This is the lower of two plates, 60.5 mm apart between their mid-planes, that join the six arms of a cargo drone. Datum: its centre, x along the first arm.

- Arms every 60°. Each has two clamps, 105 and 170 mm out, with a tenon 10 mm (along the arm) x 16 x 2 mm and M5 bolts 39 mm either side of the arm's axis.
- Battery rack below: M5 at x ±20 and ±64, y ±143. The packs, 18 kg, the legs and the drone's 20 kg load hang from it.
- M4 posts above: radius 176 at 30, 150, 210 and 330°; also (25, 184) and (0, -184).
- Power board: six M3 standoffs pressed into 4.2 mm holes, radius 70.2, every 60° from -17.4°.
- Cable grommets: slot 68 x 20 at (131, -76), long side along y; 10 mm hole at (-135, 70).
- A canopy rim surrounds it, 376 x 406 mm inside.
- Each arm lifts 220 N, 1,010 mm out.
- Hands and leads touch its edges. It is too large for the deburring drum.
- 60 a year.

Lift bends each arm upward, and the two plates hold it as a couple. At the clamps, 220 N x 0.87 m is 192 N m. Over 60.5 mm that pulls this plate with 3.2 kN, and the opposite arm pulls back.

A flat sheet carries that well, so it is 2.5 mm 6061-T6, cut by laser with every hole in one go. Even if only the 78 mm strip between an arm's bolts worked, less the 36 mm lightening hole in it, 105 mm² would see 30 MPa.

The rack bends the sheet as well. Even if the lift of all six arms, 1,320 N, hung on its eight bolts, each would pull 165 N. Carried to a single clamp bolt by a strip as wide as it is long, that is 6 x 165 / 2.5² = 158 MPa, and 6061-T6 yields at 240 MPa or more.

The tenon slots are 10.3 x 16.3 mm. They place the clamps and take the pull in bearing, so it doesn't rest on the bolts' clearance holes. The outline has twelve sides, 364 x 392 mm, and stays inside the canopy rim. The edges are broken on both faces on the mill.

CAD program (FreeCAD, mm):

```python
"""Bottom plate."""

import FreeCAD as App
import Part
from FreeCAD import Vector
from math import cos, radians, sin

ARM_ANGLES = [0, 60, 120, 180, 240, 300]
CLEAR = {2.5: 2.9, 3: 3.4, 4: 4.5, 5: 5.5, 6: 6.6}
PLAY = 0.15  # a side, in a raw tube or a laser-cut hole
CLAMP_R = (105, 170)
CLAMP_T = 10
CLAMP_BOLT_Y = 39
TENON_W = 16
PLATE_T = 2.5
PLATE_CORNERS = [(182, 52), (143, 144), (52, 196)]
PLATE_WINDOW_D = 36
PLATE_WINDOW_R = 134
POST_R = 176
POST_ANGLES = (30, 150, 210, 330)
BLOCK_Y = 184
BLOCK_OFFSET = 25  # of the rear post, so that the canopy and its compass screw on one way only
FEED_X = 131
FEED_Y = -76
FEED_SLOT = (68, 20)
AERIAL_AT = (-135, 70)
AERIAL_HOLE = 10
CLINCH = {3: (4.2, 6.3, 1.5), 4: (5.4, 7.9, 2)}  # self-clinching nuts: hole, body, height; the M3 standoffs take the same hole
RACK_BOLT_X, RACK_BOLT_Y = (-64, -20, 20, 64), 143
PDB_SCREW_AT = (67, -21)
OVERCUT = 1  # of the cutters, above and below the plate


def polar(radius, angle):
    return radius * cos(radians(angle)), radius * sin(radians(angle))


def four_ways(corners):
    """An outline that is symmetric about both axes, from its corners in the first quadrant."""
    half = [*corners, *((-x, y) for x, y in reversed(corners))]
    return [*half, *((-x, -y) for x, y in half)]


def turn(angle):
    return App.Rotation(Vector(0, 0, 1), angle)


def holes(points, diameter):
    """Cutters for round holes through the plate."""
    return [
        Part.makeCylinder(diameter / 2, PLATE_T + 2 * OVERCUT, Vector(p.x, p.y, -OVERCUT))
        for p in points
    ]


def clamp_slot(seat):
    """Cutter for the tenon of a clamp."""
    length, width = CLAMP_T + 2 * PLAY, TENON_W + 2 * PLAY
    box = Part.makeBox(length, width, PLATE_T + 2 * OVERCUT, Vector(-length / 2, -width / 2, -OVERCUT))
    return box.transformed(seat.toMatrix())


def feed_slot():
    """Cutter for the round-ended feed slot, which is long in y."""
    length, width = FEED_SLOT
    r = width / 2
    z = -OVERCUT
    left, right = FEED_X - r, FEED_X + r
    low, high = FEED_Y - length / 2 + r, FEED_Y + length / 2 - r
    wire = Part.Wire([
        Part.LineSegment(Vector(right, low, z), Vector(right, high, z)).toShape(),
        Part.Arc(Vector(right, high, z), Vector(FEED_X, high + r, z), Vector(left, high, z)).toShape(),
        Part.LineSegment(Vector(left, high, z), Vector(left, low, z)).toShape(),
        Part.Arc(Vector(left, low, z), Vector(FEED_X, low - r, z), Vector(right, low, z)).toShape(),
    ])
    return Part.Face(wire).extrude(Vector(0, 0, PLATE_T + 2 * OVERCUT))


CLAMP_SEATS = [App.Placement(Vector(*polar(r, a), 0), turn(a)) for a in ARM_ANGLES for r in CLAMP_R]
CLAMP_BOLTS = [seat.multVec(Vector(0, y, 0)) for seat in CLAMP_SEATS for y in (-CLAMP_BOLT_Y, CLAMP_BOLT_Y)]
POSTS = [Vector(*polar(POST_R, a), 0) for a in POST_ANGLES]
POST_SCREWS = [*POSTS, Vector(BLOCK_OFFSET, BLOCK_Y, 0), Vector(0, -BLOCK_Y, 0)]
RACK_BOLTS = [Vector(x, y, 0) for y in (-RACK_BOLT_Y, RACK_BOLT_Y) for x in RACK_BOLT_X]
PDB_SCREWS = [turn(a).multVec(Vector(*PDB_SCREW_AT, 0)) for a in ARM_ANGLES]


def plate_blank():
    """What both frame plates share."""
    points = [Vector(x, y, 0) for x, y in four_ways(PLATE_CORNERS)]
    outline = Part.makePolygon([*points, points[0]])
    blank = Part.Face(outline).extrude(Vector(0, 0, PLATE_T))
    blank = blank.makeFillet(10, [e for e in blank.Edges if e.BoundBox.ZLength > PLATE_T / 2])
    windows = [Vector(*polar(PLATE_WINDOW_R, a), 0) for a in ARM_ANGLES]
    return blank.cut([
        *holes(CLAMP_BOLTS, CLEAR[5]),
        *holes(POST_SCREWS, CLEAR[4]),
        *holes(windows, PLATE_WINDOW_D),
    ])


plate = plate_blank().cut([
    *holes(RACK_BOLTS, CLEAR[5]),
    *(clamp_slot(seat) for seat in CLAMP_SEATS),
    *holes(PDB_SCREWS, CLINCH[3][0]),
    feed_slot(),
    *holes([Vector(*AERIAL_AT, 0)], AERIAL_HOLE),
])

result = plate
Part.show(result)
```
